- Carries a robot's battery on the floor plate, stops it at the front and closes two windows in the floor under it.
- Datum: top of the floor plate, middle of the battery.
- Battery: 26 kg, 344 wide × 170 long × 182 high, all edges chamfered 4 mm. It slides in from the rear by hand, and a screwed steel strap across its top then holds it down.
- Floor windows: each 118 wide × 122 long, centred 79 to either side.
- Room: side ribs at ±179, a bulkhead 104 in front, the battery's rear stops 86 behind.
- A bump may push the battery forward at 3 g.
- Dust and splashes from below; 0 to 45 °C.
- The floor is weldable steel.
- 400 a year.

One laser-cut sheet with a single bend does all three jobs. It is 2 mm S235, which welds straight to the floor.

The flat is 304 mm wide and reaches from 88 in front to 85 behind. It laps the windows by 14 mm at the sides and at least 23 mm at the ends. The rear edge has no lip, so the battery slides in freely.

The front lip stands 28 mm high, with 1 mm of play to the battery. Its inner bend radius of 2 mm runs under the battery's chamfer, so the pack meets the flat of the lip and doesn't ride up on the bend. At 3 g the battery pushes with 26 × 29.4 = 764 N. Even if all of that acts near the lip's top, 26 mm up, the bend sees about 98 MPa. The lip needs the strap's help: the battery's middle lies 91 mm up, so 764 × 65 mm = 50 N m would tip it over the lip, and its weight resists with only 255 × 81 mm = 21 N m. The robot must not drive with the strap off.

CAD program (build123d, mm):

```python
"""Battery tray."""

from build123d import *

STOP_Z = 167
REAR_BUTTON_Z = 180
FLOOR_Z = 28
FLOOR_T = 5
PLATE_T = 8
FLOOR_TOP = FLOOR_Z + FLOOR_T
CASTOR_H = 100
SHELF_Z, REAR_SHELF_Z = CASTOR_H + PLATE_T, 138
DECK_T, DECK_SCREWS = 6, [(320, 253), (196, 350)]
DECK_Z, REAR_DECK_Z = SHELF_Z + DECK_T, REAR_SHELF_Z + DECK_T
BASE_Z = 66.5
BASE_T = 9.5
BASE_TOP = BASE_Z + BASE_T
LIFT_Z = 232.5
FLAG_Z = 140
BRIDGE_Z = 172
BRIDGE_HALF = 42
BRIDGE_T = 4
BATTERY = (344, 170, 182)
TRAY_T = 2
STRAP_T = 2.5
CUSHION_T = 2
BATTERY_TOP = FLOOR_TOP + TRAY_T + BATTERY[2]
LAMP_BOARD_Z = 152
BRACKET_T = 3
BRACKET_FOOT = 30
BENT = {
    "button bracket": ([(-BRACKET_FOOT, BRACKET_T / 2), (-BRACKET_T / 2, BRACKET_T / 2), (-BRACKET_T / 2, STOP_Z - DECK_Z + 22)], BRACKET_T),
    "rear button bracket": ([(-BRACKET_FOOT, BRACKET_T / 2), (-BRACKET_T / 2, BRACKET_T / 2), (-BRACKET_T / 2, REAR_BUTTON_Z - REAR_DECK_Z + 22)], BRACKET_T),
    "lamp bracket": ([(-BRACKET_FOOT, BRACKET_T / 2), (-BRACKET_T / 2, BRACKET_T / 2), (-BRACKET_T / 2, LAMP_BOARD_Z - DECK_Z + 12)], BRACKET_T),
    "switch bracket": ([(-BRACKET_FOOT + 4, BRACKET_T / 2), (-BRACKET_T / 2, BRACKET_T / 2), (-BRACKET_T / 2, 215 - BASE_TOP)], BRACKET_T),
    "flag": ([(-BRACKET_FOOT, BRACKET_T / 2), (-BRACKET_T / 2, BRACKET_T / 2), (-BRACKET_T / 2, LIFT_Z - FLAG_Z)], BRACKET_T),
    "bridge": ([(x * s, z) for s in (-1, 1) for x, z in [(BRIDGE_HALF + 26, BRIDGE_T / 2), (BRIDGE_HALF, BRIDGE_T / 2), (BRIDGE_HALF, BRIDGE_Z - BASE_TOP - BRIDGE_T / 2)][::-s]], BRIDGE_T),
    "strap": ([(x * s, z) for s in (-1, 1) for x, z in [(DECK_SCREWS[1][0] + 11, STRAP_T / 2), (BATTERY[0] / 2 + 4, STRAP_T / 2), (BATTERY[0] / 2 + 4, BATTERY_TOP + CUSHION_T + STRAP_T / 2 - REAR_DECK_Z)][::-s]], STRAP_T),
    "tray": ([(-BATTERY[1] / 2 - 2, 28), (-BATTERY[1] / 2 - 2, TRAY_T / 2), (BATTERY[1] / 2, TRAY_T / 2)], TRAY_T),
}


def outline(points):
    """A polygon through (x, y) or (x, y, corner radius)."""
    corners = [p[:2] for p in points]
    turning = sum(a[0] * b[1] - b[0] * a[1] for a, b in zip(corners, corners[1:] + corners[:1]))
    with BuildSketch() as sketch:
        Polygon(*(corners if turning > 0 else corners[::-1]), align=None)
        for x, y, *radius in points:
            if radius:
                fillet(sketch.vertices().sort_by_distance((x, y, 0))[0], radius[0])
    return sketch.sketch


def bent(name):
    """The section of a bent piece, standing in the xz plane."""
    path, t = BENT[name]
    ways = [(Vector(b) - Vector(a)).normalized() for a, b in zip(path, path[1:])]
    sides = []
    for side in (1, -1):
        row = []
        for k, point in enumerate(path):
            a, b = ways[max(k - 1, 0)], ways[min(k, len(ways) - 1)]
            spot = Vector(point) + Vector(0, 0, side).cross(a + b) * (t / 2 / (1 + a.dot(b)))
            turn = a.cross(b).Z * side
            row.append((spot.X, spot.Y) + ((t if turn > 0 else 2 * t,) if abs(turn) > 0.1 else ()))
        sides += row[::side]
    return Plane.XZ * outline(sides)


with BuildPart() as part:
    extrude(bent("tray"), BATTERY[0] / 2 - 20, both=True)

result = part.part
```
